Inside a vacuum pot of 414 mm bore, a flexible light strip 10 mm wide, 3 mm thick and 1,200 mm long must run round the wall, and this part holds it there, centred 420 mm above the pot's foot. Pails up to 350 mm wide, with as much as 30 kg in them, are lowered past it and may rub against it; once down, the tallest has its rim at 390 mm, while the pot's own rim is at 456 mm. Two thin leads reach the strip from a socket 18 mm across that ends flush with the wall at the back, also at 420 mm, and with resin vapour and silicone splashes about, 300 pots a year need one each.

The strip needs a channel, and a passing pail needs a smooth slope. One constant section gives both, so I extrude it in 6063 aluminium and roll it to a hoop. The die also forms the lips that overhang the channel.

The channel is 10.5 mm wide and 3.2 mm deep. Its mouth is 8.5 mm, so the lips hold the soft strip, which is pressed in past them. The rail is only 5 mm high. Its flanks rise at about 30° from edges 0.4 mm thick and lead a pail past, leaving 403.7 mm clear.

At 30 mm wide it spans 405 to 435 mm, above the tallest pail's rim. The back, 413.7 mm across, leaves 0.15 mm all round for a bed of elastic adhesive.

The hoop is open over 6°, a gap of about 22 mm that clears the 18 mm socket. The strip fills all but about 31 mm of channel at each end, and at one end the leads lie there, below the crest.

The part in build123d (millimetres):

```python
"""Light rail. z = 0 is its mid-height, 420 mm above the pot's foot.

The gap is drawn just short of the +X axis; in the pot the hoop is turned until the gap is at the back.
"""

from build123d import *

SHELL_D = 426
WALL = 6
BORE = SHELL_D - 2 * WALL
RAIL_W, RAIL_CREST, RAIL_MOUTH, RAIL_SLOT, RAIL_H, RAIL_FLOOR, RAIL_LIP, RAIL_EDGE = 30, 14, 8.5, 10.5, 5, 1, 0.8, 0.4
RAIL_D = BORE - 0.3
RAIL_START = 93
RAIL_ARC = 360 - 2 * (RAIL_START - 90)
RAIL_HALF = [(0, RAIL_W / 2), (RAIL_EDGE, RAIL_W / 2), (RAIL_H, RAIL_CREST / 2), (RAIL_H, RAIL_MOUTH / 2),
             (RAIL_H - RAIL_LIP, RAIL_MOUTH / 2), (RAIL_H - RAIL_LIP, RAIL_SLOT / 2), (RAIL_FLOOR, RAIL_SLOT / 2)]
RAIL = [(depth, -z) for depth, z in RAIL_HALF] + RAIL_HALF[::-1]


def section(points):
    """Half the section of a round piece, from (radius, z) corners."""
    with BuildSketch(Plane.XZ) as half:
        Polygon(*points, align=None)
    return half.sketch


with BuildPart() as rail:
    revolve(section([(RAIL_D / 2 - depth, z) for depth, z in RAIL]), revolution_arc=RAIL_ARC)

result = rail.part
```
